We need 100,000 rims a year for the hole under a toy puppy's tail, where small plastic bones slide out. The rim ends the chute neatly and covers the cut edge of the plush.

Take z up the chute's axis, which falls 30 degrees toward the outside, with zero where the axis meets the outer face of the rump. The chute ends at z = 6 mm. It is 13 mm across outside with a 10 mm bore, whose floor is flat and lies 4 mm below the axis, and 5 mm of it may be covered. The rump's surface is upright, so it crosses the axis at a slant. The holes in plush and body shell are 15.6 mm and 15.5 mm across.

Bones are 19 mm long and 8 mm wide, and have only their weight to move them. Apart from that, the rim sees fingernails and falls onto the floor.

Nothing may stop a bone on its last few millimetres. The bore starts at 10.4 mm, wider than the chute's 10 mm, and opens by 4 degrees a side, so the bone meets no edge and the lower wall gets steeper toward the outside. Where the rim takes over, its wall lies 1.2 mm below the chute's flat floor, so the bone only steps down.

Behind it, a 13.2 mm socket takes 5 mm of the chute for glue. The sleeve round it is 15.2 mm across at its inner end, which passes both holes and leaves a 1 mm wall.

The flange is cut by two upright planes 1.3 mm apart, so it lies flat on the rump although the tube arrives at 30 degrees. At about 17 mm across it laps the plush by only 0.6 mm at the sides, 0.5 mm at the top and 0.9 mm at the bottom. That keeps it discreet and gives a fingernail little to catch, but the plush hole has to be trimmed accurately.

ABS suits the glue joint and the visible face. The mould parts along the slanted flange, and the gate sits on the inner end, out of sight.

The part in CadQuery (millimetres):

```python
"""Outlet rim. Its z runs up the chute; the flange lies on the upright plush of the rump."""

import math
import cadquery as cq

DRAFT = 1.0
PIN_DRAFT = 0.6
PLAY = 0.2
CHUTE_SLOPE = 30
CHUTE_BORE = 10
CHUTE_D = 13
CHUTE_START = 6
SOCKET_D = 15.4
SOCKET_L = 5
RIM_D = 17
RIM_FACES = (-0.8, 0.5)


def tan(angle):
    return math.tan(math.radians(angle))


def hub(z0, z1, d, draft=PIN_DRAFT):
    """A round pin or hole, d across at its start and narrowing by the draft."""
    length = abs(z1 - z0)
    axis = cq.Vector(0, 0, math.copysign(1, z1 - z0))
    return cq.Solid.makeCone(d / 2, d / 2 - length * tan(draft), length, cq.Vector(0, 0, z0), axis)


def rim_face(ahead):
    """An upright plane so far ahead of the outlet, as the rim sees it."""
    slope = math.radians(CHUTE_SLOPE)
    return cq.Plane(
        origin=(0, 0, ahead / math.cos(slope)),
        xDir=(0, 1, 0),
        normal=(math.sin(slope), 0, math.cos(slope)),
    )


above = cq.Workplane(rim_face(RIM_FACES[1])).rect(300, 300).extrude(150)
below = cq.Workplane(rim_face(RIM_FACES[0])).rect(300, 300).extrude(-150)

rim = (
    cq.Workplane(obj=hub(-8, 8, RIM_D + 0.4, 2 * DRAFT))
    .cut(above)
    .union(cq.Workplane(obj=hub(CHUTE_START + SOCKET_L, -8, SOCKET_D - 0.2, -PIN_DRAFT)))
    .cut(below)
    .cut(cq.Workplane(obj=hub(CHUTE_START, -8, CHUTE_BORE + 0.4, -4)))
    .cut(cq.Workplane(obj=hub(CHUTE_START, 20, CHUTE_D + PLAY, -PIN_DRAFT)))
)

result = rim
```
